Please design a soft dust cover for the foot of a docking station's water arm. It hides the arm's screws and has to come off by hand when a fitter needs them. It carries no water and no load.

The arm stands square on a flat panel. It is 158 mm wide and 78 mm high there, with 32 mm corner radii, and shrinks by 3 mm in width and 2.5 mm in height per 100 mm outward. Its flanges reach 48.5 mm above and below the axis, 96 mm wide and 3 mm thick. Four button heads stand 2.2 mm proud of them.

The panel ends 50 mm above the axis; another cover carries on flush from there. Keep within 40 mm of the panel. Splashes, detergent and knocks from passing trolleys are normal. One per station, 2,000 a year.

EPDM stands detergent and springs back after a knock, and a compression mould is cheap enough for one small cover per station.

The boot is a shallow cap with 2 mm walls, 34 mm deep. Its rim on the panel is 179 × 115 mm, which leaves about 7 mm of room beyond the flanges above and below. A step 18 mm out from the panel narrows it to 172 × 108 mm, and the outer edge is bevelled. Every step gets smaller outward, so the boot peels off its core easily.

The opening in the front is 154 × 74 mm with 30 mm corners. Where it sits, the arm measures about 157 × 77 mm. A rubber moulding of this size varies by about 1 mm either way, so an opening only 0.3 mm smaller than the arm could come out about 0.7 mm wider than it and let dust in. At 154 × 74 mm the lip is stretched by about 3 mm, and by 2 mm at the least. That keeps dust out but doesn't seal against water, and needn't. The model shows the boot as moulded, before the arm stretches it.

Tape holds the rim to the panel. The rim's top run reaches 7.5 mm past the panel's edge and is taped to the flush cover there, so the boot has to come off before that cover does. A fitter peels it off, reaches the four screws and sticks it back.

The model, in build123d:

```python
"""Fill boot. The panel's face lies at y = 12 and the arm's axis at x = 0, z = 888; outward is -y."""

import math
from build123d import *

DOCK_Z = (370, 588, 888)
ST_PANEL_Y = 12
BOOTS = ((166, 100), (172, 134), (172, 108))  # width and height, from the lowest up
PLANES = {"x": Plane.YZ, "y": Plane.XZ, "z": Plane.XY}  # sketches are in (y, z), (x, z) and (x, y)
WAYS = {"x": Vector(1, 0, 0), "y": Vector(0, 1, 0), "z": Vector(0, 0, 1)}


def outline(*points):
    """A closed sketch through points; a third number rounds that corner."""
    runs = []
    for k, p in enumerate(points):
        here, before, after = (Vector(*q[:2]) for q in (p, points[k - 1], points[(k + 1) % len(points)]))
        a, b = (before - here).normalized(), (after - here).normalized()
        if len(p) > 2 and p[2] > 0:
            half = math.radians(a.get_angle(b)) / 2
            leg = p[2] / math.tan(half)
            runs.append((here + a * leg, here + (a + b).normalized() * (p[2] / math.sin(half) - p[2]), here + b * leg))
        else:
            runs.append((here,))
    edges = []
    for k, run in enumerate(runs):
        if len(run) == 3:
            edges.append(Edge.make_three_point_arc(*run))
        if (run[-1] - runs[(k + 1) % len(runs)][0]).length > 1e-6:
            edges.append(Edge.make_line(run[-1], runs[(k + 1) % len(runs)][0]))
    return Face(Wire(edges))


def rect(u0, u1, v0, v1, r=0):
    return outline((u0, v0, r), (u1, v0, r), (u1, v1, r), (u0, v1, r))


def tile(u, v, w, h, r=0):
    return rect(u - w / 2, u + w / 2, v - h / 2, v + h / 2, r)


def laid(axis, at, sketch):
    return sketch.moved(Location(WAYS[axis] * at) * PLANES[axis].location)


def taper(axis, *levels):
    """A drafted body through (place on the axis, sketch) levels."""
    return Solid.make_loft([laid(axis, at, sketch).outer_wire() for at, sketch in levels], ruled=True)


def pad(axis, a, b, *sketches, mode=Mode.ADD):
    extrude([laid(axis, a, s) for s in sketches], amount=abs(b - a), dir=WAYS[axis] * math.copysign(1, b - a), mode=mode)


def pocket(axis, a, b, *sketches):
    pad(axis, a, b, *sketches, mode=Mode.SUBTRACT)


def remove(*bodies):
    for body in bodies:
        add(body, mode=Mode.SUBTRACT)


def boot_form(k, inset):
    w, h = BOOTS[k]
    steps = ((ST_PANEL_Y + 0.3 * inset, 3.5), (-6 + inset, 3), (-8 + inset, 0), (-19 + inset, -1), (-22 + inset, -4))
    return taper("y", *((y, tile(0, DOCK_Z[k], w + 2 * (g - inset), h + 2 * (g - inset), 36 + g - inset)) for y, g in steps))


def boot(k, opening):
    """A dust cover over a coupling's screws. It carries no water: its rim is taped down, and its lip, stretched over the coupling, keeps out only dust."""
    add(boot_form(k, 0))
    remove(boot_form(k, 2))
    pocket("y", -30, -19, opening)


with BuildPart() as part:
    boot(2, tile(0, DOCK_Z[2], 154, 74, 30))  # as moulded: 3 smaller than the arm there, which stretches it

result = part.part
```
